One hand control under the seat's right side must do two jobs: swing to release the height column, and slide to lock the rocking. This part links the hand grip to both.

Take x from the column's centre plane, positive to the sitter's left, along the part's turning axis. The housing's walls are 3 mm thick, with outer faces at x = ±28 and 8.4 mm holes on the axis. The seat's left flange is 4 mm thick from x = 29.4, with a 9.4 mm hole in line when upright. Unlocked, the part must stay clear of it; a 10 mm push inward must lock it with 4.0 kN across the hole. A 40 mm wide release tab sits on top of the part between the walls, plug-welded to it through a 22 mm long slot at the tab's middle, and meets 100 N, 26.5 mm ahead of the axis.

The grip hangs at x = −255. It has a 7.9 mm vertical bore, from 23 to 55 mm below the axis, and takes a 3 mm cross pin 43 mm below. We need 20,000 a year, for indoor use.

A single bent rod does both jobs: it turns in the housing's holes and slides through them. Its diameter is 8 mm, which runs freely in the 8.4 mm holes and presses into the grip's 7.9 mm bore.

The lock decides the steel. The flange's middle is 4.9 mm from the wall's middle, so 4.0 kN gives 19.6 Nm. Over a section modulus of 50 mm³ that is 390 MPa. Ordinary S355 would yield, so I use bright-drawn S355 at 520 MPa, powder coated with the working surfaces masked. The tab's weld softens the drawn steel, but when locked it ends 10.5 mm inside the wall's middle. There the bending has fallen to 15.7 Nm, or 313 MPa, which even ordinary S355 bears.

Pulled out, the tip ends at x = 28.5: it still fills the far wall and clears the flange by 0.9 mm. Pushed in 10 mm, it passes 5 mm beyond the flange. Both ends have a 0.5 mm chamfer.

There is one bend, of 14 mm centreline radius. It leaves 41 mm of straight rod below, of which the grip takes 32. A 3 mm hole is drilled through, 12 mm from the lower end.

The part in FreeCAD (millimetres):

```python
"""Lever. Swung back, it presses the lift's pin; pushed in, its tip enters the plate's flange and locks the tilt."""

import FreeCAD as App
import Part
from FreeCAD import Vector

EDGE_BREAK = 0.5
HOUSING_W = 56
LEVER_D = 8
LEVER_OUT = 255
LEVER_R = 14
LEVER_DROP = 55
PADDLE_SPINE = 13
CROSS_PIN_D = 3
CROSS_PIN_AT = 12
LEVER_TIP = HOUSING_W / 2 + EDGE_BREAK  # pulled out, the rod still fills the far wall

rod = Part.makeCylinder(
    LEVER_D / 2, LEVER_TIP + LEVER_OUT - LEVER_R, Vector(LEVER_TIP, 0, 0), Vector(-1, 0, 0)
)
bend_start = Vector(-LEVER_OUT + LEVER_R, 0, 0)
section = Part.Face(Part.Wire(Part.makeCircle(LEVER_D / 2, bend_start, Vector(-1, 0, 0))))
bend = section.revolve(bend_start - Vector(0, 0, LEVER_R), Vector(0, -1, 0), 90)
drop = Part.makeCylinder(
    LEVER_D / 2, LEVER_DROP - LEVER_R, Vector(-LEVER_OUT, 0, -LEVER_DROP), Vector(0, 0, 1)
)
cross_pin = Part.makeCylinder(
    CROSS_PIN_D / 2,
    PADDLE_SPINE,
    Vector(-LEVER_OUT, -PADDLE_SPINE / 2, CROSS_PIN_AT - LEVER_DROP),
    Vector(0, 1, 0),
)

lever = rod.multiFuse([bend, drop]).removeSplitter().Solids[0]
end_edges = [
    e
    for e in lever.Edges
    if e.CenterOfMass.x > LEVER_TIP - EDGE_BREAK or e.CenterOfMass.z < -LEVER_DROP + EDGE_BREAK
]
lever = lever.makeChamfer(EDGE_BREAK, end_edges).cut(cross_pin)

result = lever
Part.show(result)
```
